- Joins a landing leg to the belly of a 50 kg spraying drone, and lets a bent leg be replaced.
- Datum: belly face, z = 0, upward positive, on the centre of the fixing pattern.
- Belly: plastic pad, 64 mm across, with a blind round pocket 36.5 mm wide and 7.3 mm deep. Four M4 inserts lie on a 34 mm square.
- Leg: aluminium tube, 20 × 2 mm, leaning 18° toward +y as it rises. Its axis crosses the centre line at z = −12 and it ends 15.3 mm further up. At the crossing it has a 4.2 mm hole along x.
- Standing load 123 N. In a hard landing the leg yields at about 110 N m, and this part should outlast it.
- Wet with spray and mud.
- Make 4,000 a year.

The part has to be stronger than the tube in it, so it is solid 6061-T6. Everything but the leaning bore and the screw holes is round about one axis, so it is turned and drilled, then bored on an angle plate at 18°.

The bore is 20.1 mm and about 24 mm deep. To get that depth without a long hub below, the body rises 7 mm into the belly's pocket as a 36 mm pilot, which also centres it. About 1.4 mm of metal stays over the bore's highest edge. The hub ends 20 mm below the belly.

An M4 countersunk screw crosses the leg and is tapped into the far wall. The flange is 62 × 5 mm, wide enough for four countersinks clear of the hub. The leg resists up to 1.4 times its yield moment before it folds, 154 N m. There the flange pivots on its rim and pulls the two far screws, 48 mm away: 154 / 0.048 / 2 = 1.6 kN each. The screws bear that; the inserts' hold in the plastic is to be tested.

The model, in build123d:

```python
"""Leg socket. z = 0 is the face that lies on the belly; the leg leans toward +y as it rises."""

import math
from build123d import *

DOWN = (Align.CENTER, Align.CENTER, Align.MAX)
ARM_Z = 420  # the arms' axes, and the body's parting, above the ground
HALF_DEPTH = 30
SKID_LEAN = 18
FOOT_D = 28
SKID_Z = FOOT_D / 2
LEG_TOP = 398
SOCKET_Z = 378  # where the leg crosses the socket's axis
SOCKET_FLANGE = (62, 5)  # diameter, height
SOCKET_BOSS, SOCKET_CHAMFER = (36, 7, 20), 2.5  # diameter; a pilot in the belly's blind pocket, and a hub below the belly
SOCKET_BORE, SOCKET_SQUARE = 20.1, 34  # for 20 mm tube
SOCKET_HOLES = [(sx * SOCKET_SQUARE / 2, sy * SOCKET_SQUARE / 2) for sx in (1, -1) for sy in (1, -1)]
LEG_SINK = 10.2
FLANGE_SINK = 9.2
LEG_BOLT = (SOCKET_Z - SKID_Z) / math.cos(math.radians(SKID_LEAN))  # the same place, measured along the leg from the level SKID_Z, as LEG_TOP is


def turned(profile, axis=Axis.Z):
    """A solid of revolution from (radius, place along the axis) corners."""
    with BuildPart() as blank:
        with BuildSketch(Plane.XZ):
            Polygon(*(profile if axis == Axis.Z else [(s, r) for r, s in profile]), align=None)
        revolve(axis=axis)
    return blank.part


LEG_IN_SOCKET = Location((0, 0, SOCKET_Z - (ARM_Z - HALF_DEPTH)), (-SKID_LEAN, 0, 0))


def countersunk(sink, depth):
    """A clearance hole for an M4 screw to ISO 10642, down from z = 0."""
    return turned([(0, 0), (0, -depth), (2.25, -depth), (2.25, 2.25 - sink / 2), (sink / 2, 0)])


(flange, thick), (boss, high, low), mouth = SOCKET_FLANGE, SOCKET_BOSS, SOCKET_CHAMFER
with BuildPart() as socket:
    add(turned([(0, -low), (boss / 2 - mouth, -low), (boss / 2, mouth - low), (boss / 2, -thick), (flange / 2 - 1.5, -thick), (flange / 2, 1.5 - thick), (flange / 2, 0),
                (boss / 2, 0), (boss / 2, high - 1), (boss / 2 - 1, high), (0, high)]))
    with Locations(LEG_IN_SOCKET):
        with Locations((0, 0, LEG_TOP - LEG_BOLT)):
            Cylinder(SOCKET_BORE / 2, 60, align=DOWN, mode=Mode.SUBTRACT)
        Cylinder(2, boss, rotation=(0, 90, 0), mode=Mode.SUBTRACT)  # M4 in the far wall
    with Locations(Plane.YZ.offset(boss / 2)), Locations((0, LEG_IN_SOCKET.position.Z)):
        add(countersunk(LEG_SINK, boss / 2), mode=Mode.SUBTRACT)
    with Locations(*[Location((x, y, -thick), (180, 0, 0)) for x, y in SOCKET_HOLES]):
        add(countersunk(FLANGE_SINK, thick), mode=Mode.SUBTRACT)

result = socket.part
```
